- One of two pins on which a sandwich toaster's lid turns; 200,000 a year.
- Distances run inward from the outer face of the fixed aluminium knuckle.
- Knuckle: hole 4.0, two eyes at 0 to 2.8 and 5.4 to 8.2. The pin must stay fast here for life.
- Moving barrel: hole 4.2, two eyes at 9.0 to 11.8 and 16.0 to 18.8. It turns 100° on the pin, 10,000 times, unlubricated.
- A plastic cheek stands 2.2 outside the knuckle.
- Worst load: the open lid is forced against its stop, which puts about 1,200 N across each pin at the first barrel eye.
- Hot, up to 200 °C, with steam and salt from food.

The pin is held at one end only, so bending decides it. The load acts 2.2 mm beyond the knuckle: 1,200 x 2.2 / (π x 3.8³ / 32) = 490 MPa. Soft steel would bend, so the pin is 23MnB4, hardened and tempered. Nickel plating keeps off rust.

Cold heading forms the head at this volume with no waste, and the knurl is rolled on. The knurl is 4.08 across and 8 mm long, so it bites in both knuckle eyes.

The shank, 3.8 across, leaves 0.2 mm all round in the barrel, enough for two castings drilled separately to line up. At 20 mm long it passes through both barrel eyes, and its chamfered end finds the holes.

A head 6.5 across and 1.5 high stops the press stroke and still clears the cheek.

CAD program (FreeCAD, mm):

```python
"""Hinge pin."""

import FreeCAD as App
import Part
from FreeCAD import Vector

PIN_D, PIN_L, PIN_HEAD_D, PIN_HEAD_H, KNURL_D, KNURL_L = 3.8, 20, 6.5, 1.5, 4.08, 8


def turned(*profile):
    """A round piece from its (radius, z) outline."""
    points = [Vector(r, 0, z) for r, z in profile]
    outline = Part.makePolygon(points + points[:1])
    return Part.Face(outline).revolve(Vector(0, 0, 0), Vector(0, 0, 1), 360)


PIN_PROFILE = [(0, -PIN_L), (PIN_D / 2 - 0.4, -PIN_L), (PIN_D / 2, 0.7 - PIN_L), (PIN_D / 2, -KNURL_L - 0.4), (KNURL_D / 2, -KNURL_L), (KNURL_D / 2, 0),
               (PIN_HEAD_D / 2, 0), (PIN_HEAD_D / 2, PIN_HEAD_H - 0.4), (PIN_HEAD_D / 2 - 0.4, PIN_HEAD_H), (0, PIN_HEAD_H)]

result = turned(*PIN_PROFILE)
Part.show(result)
```
